The upper half of a floor lock's toggle straddles a fixed vertical tube of 32 mm. Positions are from the tube's axis at the height of the upper pivot; front is the pedal's side.

- Upper pivot: 8 mm bolt, left to right. A sleeve on it ends 16.25 mm from the middle on each side; the bolt's head and washer, up to 15.1 mm across, bear at 19.8 mm.
- Knees, one a side: a 6 mm rivet shank, 23.5 mm below and 1.2 mm in front when set. The pedal's arms run outside, from 21.3 mm. The rivets' tails stand 1 mm inside the part.
- When set, the part must stop against the tube's rear. It swings 71 degrees backward to release.
- A 9.5 mm steel release bar is joined across its rear, axis 23.75 mm behind and 27 mm below.
- Loads at the knees together: 640 N up and 1,430 N forward.
- Indoors, mopped floors; 20,000 a year.

Two cheeks and a rear bridge, folded from one 3 mm DC01 sheet, hold both pivots in line and form the stop. A progressive die pierces, dishes, trims and folds it at this volume; it is zinc plated after the bar is welded on.

The cheeks' outer faces are 20.9 mm from the middle, 0.4 mm inside the pedal's arms. Around the upper pivot each cheek is dished 1.5 mm inward. The bosses centre the link with 0.4 mm to the tube, while the rest of the cheek stays 1.9 mm away, so the rivet tails pass. The hollows outside take the bolt's head and washer.

The bridge's inner face is 16 mm behind the axis, which places the stop. It runs from 14 to 35 mm below the pivot, so the knees' forward force goes almost straight into the tube. Alone it would bend under 1,430 N; the bar along its back carries most of that.

The part in CadQuery (millimetres):

```python
"""Link."""

import cadquery as cq

UPPER_Z = 106
KNEE_Z = 82.5
OVER_CENTRE = 1.2
END_PLAY = 0.4  # a side, between tube, link, pedal and bolt
BOLT_HOLE = 8.2
TUBE_D = 32
SHEET, BEND_R = 3, 2
DISH_D = 15.5
DISH_H = 1.5
EYE = 11.5  # from a pivot to the end of its arm
CHEEK_W, BRIDGE_DROP = 28, 14  # the bridge behind the tube stops the knee and carries the rod
SHANK_HOLE = 6.2
LINK_Y = TUBE_D / 2 + END_PLAY + DISH_H + SHEET  # outer faces of the cheeks
BRIDGE_X = TUBE_D / 2 + SHEET  # back of the bridge
LINK_KNEE = (-OVER_CENTRE, KNEE_Z - UPPER_Z)


def dish(y):
    """The boss, and the hollow behind it, pressed inward in a wall whose outer face lies at -y."""
    top, rim = DISH_D / 2, DISH_D / 2 + DISH_H
    return [
        cq.Workplane(obj=cq.Solid.makeCone(rim, top, DISH_H, cq.Vector(0, depth - y, 0), cq.Vector(0, 1, 0)))
        for depth in (SHEET, 0)
    ]


def cheek_outline(plane):
    """A cheek of the link from the side, about the upper bolt."""
    back = TUBE_D / 2 - BEND_R
    front, foot = back - CHEEK_W, LINK_KNEE[1] - EYE
    shoulder = EYE - CHEEK_W / 2
    return (
        plane.moveTo(back, foot)
        .lineTo(back, shoulder)
        .threePointArc(((back + front) / 2, EYE), (front, shoulder))
        .lineTo(front, foot + EYE)
        .tangentArcPoint((front + EYE, foot), relative=False)
        .close()
    )


def fold(plane, half_width):
    """Section of the web and the two bends of a U, its outer face on x = BRIDGE_X."""
    inner = BRIDGE_X - SHEET
    back = inner - BEND_R
    flat = half_width - SHEET - BEND_R
    return (
        plane.moveTo(back, half_width)
        .radiusArc((BRIDGE_X, flat), SHEET + BEND_R)
        .lineTo(BRIDGE_X, -flat)
        .radiusArc((back, -half_width), SHEET + BEND_R)
        .lineTo(back, SHEET - half_width)
        .radiusArc((inner, -flat), -BEND_R)
        .lineTo(inner, flat)
        .radiusArc((back, half_width - SHEET), -BEND_R)
        .close()
    )


boss, hollow = dish(LINK_Y)
cheek = (
    cheek_outline(cq.Workplane("XZ", origin=(0, -LINK_Y, 0)))
    .moveTo(*LINK_KNEE)
    .circle(SHANK_HOLE / 2)
    .extrude(-SHEET)
    .union(boss)
    .cut(hollow)
)
bridge = fold(cq.Workplane("XY", origin=(0, 0, -BRIDGE_DROP)), LINK_Y).extrude(
    -(EYE - LINK_KNEE[1] - BRIDGE_DROP)
)
bolt_hole = cq.Workplane("XZ").circle(BOLT_HOLE / 2).extrude(LINK_Y + 1, both=True)

result = cheek.union(cheek.mirror("XZ")).union(bridge).cut(bolt_hole)
```
